Design the piston of an air-displacement pipette. A stroke of 15 mm must sweep 100 to 101 µL; 4 mm more blow out the tip. Depths are in mm below the underside of its flange, with the piston at the top of its stroke. The setting screw can let it rise 0.6 further.

- Seal: a fixed O-ring, 2.8 x 1.5, centred at 44.0 in a gland of Ø5.55; squeeze 10 to 20%.
- Guide above the seal: Ø3.16, widening to Ø5.9 above 40.3.
- Push rod: steel, Ø2, lower end at 17.2, to be held.
- Return spring: inside Ø6.4, pushes up under the flange.
- Stop: a washer with a Ø8 hole, met at 15 through a ring of Ø9.4.

A hard thumb puts 50 N through the rod into the stop. Sample vapour, ethanol and steam at 121 °C reach it. 50,000 a year.

The swept volume sets the diameter: 2.92 mm has 6.70 mm², and 15 mm of it is 100.45 µL. The O-ring is squeezed to (5.55 - 2.92) / 2 = 1.315 mm, or 12%.

An error of 0.01 mm in diameter would cost 0.7 µL, and a seam or draft would leak. So this length is moulded with stock, turned on a centre and polished. PEEK without fibres takes a smooth surface and stands steam.

The slim part is 26.5 mm long. At full press the thicker stem stops 0.8 mm above the guide; at the top the full diameter still reaches past the seal. A tapered end leads it into the O-ring.

The stem, 5.5 to 5.9 mm, guides the spring. The rod is pressed into the last 3 mm of its bore.

The 9 mm flange passes the ring and lands on the washer's inner edge. Under 50 N its 1 mm root bends with 50 × 1.28 / (2π × 2.97 × 1² / 6) = 21 MPa, well within PEEK's strength.

CAD program (CadQuery, mm):

```python
"""Piston."""

import math
import cadquery as cq

DRAFT = 0.6
LEAN = math.tan(math.radians(DRAFT))
PISTON_D, STROKE, BLOW_OUT, LEAD, TURNS = 2.92, 15, 4, 0.75, 18
OVERRUN = 0.6  # of the screw past 10 and past 100, for the scatter of its stops
SCREW_DEEP = 9
CLIP_W = 0.65
CLIP_Z = 1.15
SECOND_STOP = 2.5
SHELF = 26
PLATE_T = 1.5
STOP_L = 2
PISTON_FLANGE_D = 9
PISTON_FLANGE_T = 1
STEM_R = 2.75
FIRST_STOP = SECOND_STOP + BLOW_OUT + STOP_L
PISTON_Z, PISTON_L, PISTON_HEAD, PUSH_D, PUSH_L = FIRST_STOP + STROKE, 47, 20.5, 2, 80
PISTON_LEAD_IN, CENTRE_HOLE = (0.25, 0.8), 1.4
PRESS = 0.04
RING_PITCH = 6
DRUM_L = 9.8
END_FLOAT = 0.3
LAY_PIN_L = 8
COUNTER_Z = SHELF + PLATE_T
DRUM_Z = COUNTER_Z + 3 * RING_PITCH
GEAR_Z = DRUM_Z + DRUM_L + END_FLOAT
CUP_Z = GEAR_Z + LAY_PIN_L + END_FLOAT
LOW_STOP = CUP_Z + 1.1
SCREW_Z = LOW_STOP + TURNS * LEAD + OVERRUN
ROD_END = SCREW_Z + SCREW_DEEP - CLIP_W - CLIP_Z


def turned(*points):
    """Revolves (radius, height) points about the Z axis."""
    return cq.Workplane("XZ").polyline(points).close().revolve(360, (0, 0), (0, 1))


(taper, long), floor, seat = PISTON_LEAD_IN, ROD_END - PUSH_L - PISTON_Z, (PUSH_D - PRESS) / 2
piston = turned(
    (0, CENTRE_HOLE - PISTON_L), (CENTRE_HOLE * math.tan(math.radians(30)), -PISTON_L), (PISTON_D / 2 - taper, -PISTON_L),
    (PISTON_D / 2, long - PISTON_L), (PISTON_D / 2, -PISTON_HEAD), (STEM_R - 0.5, -PISTON_HEAD), (STEM_R, 1 - PISTON_HEAD),
    (STEM_R + LEAN * PISTON_HEAD, 0), (PISTON_FLANGE_D / 2, 0), (PISTON_FLANGE_D / 2, PISTON_FLANGE_T), (1.7, PISTON_FLANGE_T),
    (1.35, 0.5), (1.2, floor + 3.5), (seat, floor + 3), (seat, floor), (0, floor))

result = piston
```
